Behind a robot's front hood, two ABS skins meet at an edge, and their seam needs a backing that joins them.

- Datum: the hood's lower edge, measured up along the seam.
- One skin is a flat side panel, 4 mm thick; the other is a bevelled cowl, 3 mm thick. Their inner faces meet at 128.7°.
- The seam is straight from 0 to about 619 mm, and then curves away.
- A block on the side panel, from 0 up to 20 mm, ends about 10 mm behind the corner. Nothing may overlap it.
- Load: the hood is lifted off for service, and trolleys knock its edge with about 300 N.
- Nobody sees the part. Damp air, 5 to 40 °C.
- Each hood has two such seams: 600 a year.

Both skins are ABS, so the strip is ABS too: one adhesive suits all three, and they expand alike.

It has two outer faces, each 20 mm wide, that meet at the seam's own 128.7°. Each skin gets 20 × 560 = 11,200 mm² of glue. A knock lands on one spot, so I count only 40 mm of that length: 300 / (20 × 40) = 0.38 MPa, where an ABS adhesive holds 5 MPa or more in shear.

An angle of even thickness would need forming or a profile tool. Nobody sees the back, so I leave the section solid: a five-sided bar with one flat rear face, about 12 mm thick at the corner and 4 mm at its edges. It is sawn from bevelled strip, and the thick corner stiffens the seam where the knocks land.

The length is 560 mm. Starting 47 mm up, the strip clears the block, and it ends at about 607 mm, before the seam begins to curve.

The part in CadQuery (millimetres):

```python
"""Seam strip. Bonded behind the seam of cowl and side panel.

It is drawn from its own end: z = 0 lies 47 mm up the right seam from the hood's lower edge. On the left seam the strip is turned end for end.
x = y = 0 is the seam's outer edge; x points forward and y into the hood."""

import math
import cadquery as cq

Z = cq.Vector(0, 0, 1)
SKIN = 3
BEVEL_SLOPE = 0.8
PANEL, BOND = 4, 0.1  # side panels, glue line
SEAM_STRIP = (20, 400, 560)  # width of each glued face; height of the foot above the floor, not used here; length

lap, bevel = SEAM_STRIP[0], cq.Vector(BEVEL_SLOPE, 1, 0).normalized()
corner = cq.Vector((PANEL + BOND) * BEVEL_SLOPE - (SKIN + BOND) * math.hypot(1, BEVEL_SLOPE), PANEL + BOND, 0)

result = (
    cq.Workplane("XY", origin=corner.toTuple())
    .polyline([
        cq.Vector(0, 0, 0),
        bevel * lap,
        bevel * lap + Z.cross(bevel) * PANEL,
        cq.Vector(-lap, PANEL, 0),
        cq.Vector(-lap, 0, 0),
    ])
    .close()
    .extrude(SEAM_STRIP[2])
)
```
